Where cables leave a robot's turning column they need a seal that also grips them. Two steel plates, 124 × 97 mm, squeeze your part. Four steel spacers, 10 mm across, hold the plates 7 mm apart at ±52 and ±36 mm from the middle.

Through it go a corrugated conduit of 34 mm at (0, −11), two leads of 10 mm at (±8, 20) and two of 7 mm at (±22, 11). The plates' holes are 2 mm larger than each. The conduit starts at the lower plate, and its mouth is potted, which seals and holds the leads and hoses inside it.

The lines twist below this point by up to half a turn each way, and none of that may travel through. Expect foundry dust, water spray and some gear grease. Yearly need: 400.

Sealing and gripping at once calls for a squeezed elastomer, and the grease nearby makes it NBR. A flat blank cut from 8 mm sheet is enough, with no mould.

The plates close to 7 mm, so the rubber is squeezed by 1 mm, or 12%. It spreads sideways: out at its free edge, against the lines and into the plates' oversize holes. Each hole is also cut 0.5 mm under its line: 33.5 for the conduit, 9.5 and 6.5 for the leads. It so holds them before the screws are tight.

The outline is 104 × 72 mm, with its corners on the spacers' centres. A 10 mm hole there leaves a quarter-round notch, and the four spacers locate the blank. The thinnest web, between the two 10 mm leads, is 6.5 mm.

CAD program (build123d, mm):

```python
"""Gland rubber. Seals and grips the conduit and the leads of motors 1 and 2 on the column's deck; it lies between four spacers."""

import math
from collections import namedtuple
from build123d import *

def grid(a, b):
    return [(u, v) for u in a for v in b]


GLAND_SCREWS = grid((-52, 52), (-36, 36))
GLAND_RUBBER_T = 8
GLAND_SPACER_D = 10
CONDUIT_D, CONDUIT_GRIP = 34, 0.5
HOSE_D, LEAD_D = 8, {1: (10, 7), 2: (10, 7), 3: (9, 5), 4: (7, 5), 5: (7, 5), 6: (7, 5)}  # power and brake; encoder
Strand = namedtuple("Strand", "d at")  # a line's diameter and its place in the rubber
CONDUIT_AT = (0, -11)
STRAND_D = {"air": HOSE_D, "exhaust": HOSE_D, "valve": 4, **{(axis, which): d for axis, pair in LEAD_D.items() for which, d in enumerate(pair)}}
BESIDE_CONDUIT = {name: Strand(STRAND_D[name], at) for name, at in (((2, 1), (22, 11)), ((2, 0), (8, 20)), ((1, 0), (-8, 20)), ((1, 1), (-22, 11)))}
DOWN = (Align.CENTER, Align.CENTER, Align.MAX)


def top(z, x=0, y=0):
    return Plane((x, y, z), (1, 0, 0), (0, 0, 1))


def outline(points):
    """A closed outline through corners (u, v) or (u, v, radius)."""
    edges, ends = [], []
    for k, corner in enumerate(points):
        at, before, after = (Vector(*p[:2]) for p in (corner, points[k - 1], points[(k + 1) % len(points)]))
        a, b = (before - at).normalized(), (after - at).normalized()
        if len(corner) == 2:
            ends.append((at, at))
            continue
        half = math.acos(a.dot(b)) / 2
        ends.append((at + a * (corner[2] / math.tan(half)), at + b * (corner[2] / math.tan(half))))
        edges.append(Edge.make_three_point_arc(ends[-1][0], at + (a + b).normalized() * (corner[2] / math.sin(half) - corner[2]), ends[-1][1]))
    edges += [Edge.make_line(a[1], b[0]) for a, b in zip(ends, ends[1:] + ends[:1]) if (a[1] - b[0]).length > 1e-6]
    face = Face(Wire(edges))
    return face if face.normal_at().Z > 0 else -face


def holes(plane, points, d, depth, mode=Mode.SUBTRACT):
    with Locations(plane):
        with Locations(*points):
            Cylinder(d / 2, depth, align=DOWN, mode=mode)


def gland_holes(thick, play):
    for d, at in [(CONDUIT_D, CONDUIT_AT), *BESIDE_CONDUIT.values()]:
        holes(top(thick), [at], d + play, thick)


with BuildPart() as rubber:
    extrude(outline([GLAND_SCREWS[k] for k in (0, 2, 3, 1)]), GLAND_RUBBER_T)
    gland_holes(GLAND_RUBBER_T, -CONDUIT_GRIP)
    holes(top(GLAND_RUBBER_T), GLAND_SCREWS, GLAND_SPACER_D, GLAND_RUBBER_T)

result = rubber.part
```
